- Back wall of a rack RF generator: carries its sockets and two fans, and joins floor, cover and walls electrically.
- Datum: middle of the lower edge, x to the left seen from behind, h up, in mm.
- Space: 440 wide, 125 from floor to cover. The side walls' own flanges fill the outer 20 at each end.
- M3 nuts in front of it: x ±209, h 28 and 108; x 20, h 30 and 95.
- Floor screws (M3) at x −148, 50, 100 and cover screws at x ±63, all 11 ahead of the outer face.
- Fans, 80 square, blowing in: x −38 and 154, h 49; bore 76.4, 5 mm screws 71.5 square.
- Mains inlet: (−165, 90), cut-out 27.5 × 32, M3 screws 40 apart, level.
- RF socket: (80, 40), body 15.6, four M3 18.3 square.
- M16 interlock socket: (−5, 108).
- M4 earth pins: x −120, h 70 and 30.
- M4 lead clip: (64, 89.5).
- 300 a year.

Floor and cover screws arrive from below and above, so the panel needs something to catch them. I fold a 20 mm flange forward along the top and bottom of a 2 mm aluminium sheet. Each stops 22 mm from the ends, clear of the walls' flanges.

Screws that meet this panel from other directions, and those of inlet and RF socket, get 4.2 mm holes for clinch nuts. A 2 mm sheet is too thin for a good M3 thread, and nobody can reach a loose nut once the case is closed.

Each fan has one open 76 mm hole, 4,540 mm² in area, instead of a punched grille that would choke it. Bought wire guards keep fingers out. The rims of these holes and the outer edges are broken by 0.2 mm.

Turret punching and folding suit this many standard holes at 300 a year without special tools. The conversion coat conducts, which the earth pins and seams rely on.

The part in FreeCAD (millimetres):

```python
"""Rear panel.

Origin: middle of the outer face, 62.5 above the brief's datum; x as in the brief, y up, z forward into the case.
The places listed below give heights in the case, which are 5 more than the brief's h.
"""

import math
import FreeCAD as App
import Part
from FreeCAD import Vector

M3_CLEAR = 3.4
M4_CLEAR = 4.5
CLINCH_HOLE = 4.2
CASE_W, CASE_H = 440, 130
T, BEND, FLANGE, SEAM = 2, 2, 20, 11  # sheet, inside radius, flange, screw line from the outer face
EDGE_BREAK = 0.2  # brushed onto the cut edges that a hand meets
BASE_Z = 3
FLOOR = BASE_Z + T
INSIDE_H, MID_Z = CASE_H - FLOOR, (CASE_H + FLOOR) / 2
PARTITION_X = 31
LEAD_CLIP_BORE = 3
CLIP_REACH = 8
CLIP_Z = 104
FAN_X = (-38, 154)
FAN_Z = 54
FAN_PITCH = 71.5
FAN_OPENING = 76
FAN_CLEAR = 5.5
EARTH_HOLE = 4
INLET_CUT = (27.5, 32)
INLET_PITCH = 40
JACK_PITCH = 18.3
JACK_HOLE = 16
JACK_Z = 45
INTERLOCK_HOLE = 16.2  # GX16, M16 x 1
CAP_X = (72, 152)
COIL_PITCH = 9
COIL_TURNS = 8


def grid(centre, pitch, nx=2, ny=2):
    return [(centre[0] + (i - (nx - 1) / 2) * pitch[0], centre[1] + (j - (ny - 1) / 2) * pitch[1])
            for i in range(nx) for j in range(ny)]


# Places on the panel, as x and z in the case
FANS = [(x, FAN_Z) for x in FAN_X]
INLET = (-165, 95)
INTERLOCK = (-5, 113)
JACK = (CAP_X[1] - COIL_TURNS * COIL_PITCH, JACK_Z)
EARTHS = [(-120, 75), (-120, 35)]  # the mains earth inside, the user's outside
LEAD_CLIP_SEAT = (64, CLIP_Z - LEAD_CLIP_BORE / 2 - CLIP_REACH)
REAR_WALL = [(s * (CASE_W / 2 - SEAM), z) for s in (1, -1) for z in (33, 113)]
REAR_PARTITION = [(PARTITION_X - SEAM, z) for z in (35, 100)]
FAN_SCREWS = [p for fan in FANS for p in grid(fan, (FAN_PITCH, FAN_PITCH))]
INLET_SCREWS = grid(INLET, (INLET_PITCH, 0), 2, 1)
JACK_SCREWS = grid(JACK, (JACK_PITCH, JACK_PITCH))

# Places along the flanges
COVER_REAR = (-63, 63)
BASE_REAR = (-148, 50, 100)


def pan(w, h, end):
    """A sheet of w x h outside with flanges bent up to +z on its long sides, each flange end in from the corners."""
    bend_y, bend_z = h / 2 - T - BEND, T + BEND
    sheet = Part.makeBox(w, 2 * bend_y, T, Vector(-w / 2, -bend_y, 0))

    def at(y, z):
        return Vector(end - w / 2, y, z)

    def bend(r):
        c = r * math.sqrt(0.5)
        return Part.Arc(at(bend_y, bend_z - r), at(bend_y + c, bend_z - c), at(bend_y + r, bend_z)).toShape()

    profile = Part.Wire([
        bend(T + BEND),
        Part.makeLine(at(h / 2, bend_z), at(h / 2, FLANGE)),
        Part.makeLine(at(h / 2, FLANGE), at(h / 2 - T, FLANGE)),
        Part.makeLine(at(h / 2 - T, FLANGE), at(h / 2 - T, bend_z)),
        bend(BEND),
        Part.makeLine(at(bend_y, T), at(bend_y, 0)),
    ])
    north = Part.Face(profile).extrude(Vector(w - 2 * end, 0, 0))
    south = north.mirror(Vector(0, 0, 0), Vector(0, 1, 0))
    return sheet.multiFuse([north, south]).removeSplitter()


def holes(spots, d):
    """Drills through the panel."""
    return [Part.makeCylinder(d / 2, T + 2, Vector(x, z - MID_Z, -1)) for x, z in spots]


def flange_holes(xs, y, d):
    """Drills through the flange whose lower face in y is given."""
    return [Part.makeCylinder(d / 2, T + 2, Vector(x, y - 1, SEAM), Vector(0, 1, 0)) for x in xs]


end = FLANGE + T
rear = pan(CASE_W, INSIDE_H, end)
rear = rear.cut(holes(FANS, FAN_OPENING))

# The cut edges on both skins of the flat sheet, without the bend lines
bend_line = CASE_W - 2 * end
brushed = [e for e in rear.Edges
           if min(abs(e.CenterOfMass.z), abs(e.CenterOfMass.z - T)) < 1e-4
           and abs(e.Length - bend_line) > 1e-3]
rear = rear.makeChamfer(EDGE_BREAK, brushed)

cuts = flange_holes(BASE_REAR, -INSIDE_H / 2, CLINCH_HOLE)
cuts += flange_holes(COVER_REAR, INSIDE_H / 2 - T, CLINCH_HOLE)
cuts += holes(INLET_SCREWS + JACK_SCREWS, CLINCH_HOLE)
cuts += holes(REAR_WALL + REAR_PARTITION, M3_CLEAR)
cuts += holes(FAN_SCREWS, FAN_CLEAR)
cuts += holes(EARTHS, EARTH_HOLE)
cuts += holes([LEAD_CLIP_SEAT], M4_CLEAR)
cuts += holes([JACK], JACK_HOLE)
cuts += holes([INTERLOCK], INTERLOCK_HOLE)
cuts.append(Part.makeBox(INLET_CUT[0], INLET_CUT[1], T + 2,
                         Vector(INLET[0] - INLET_CUT[0] / 2, INLET[1] - MID_Z - INLET_CUT[1] / 2, -1)))

result = rear.cut(cuts)
Part.show(result)
```
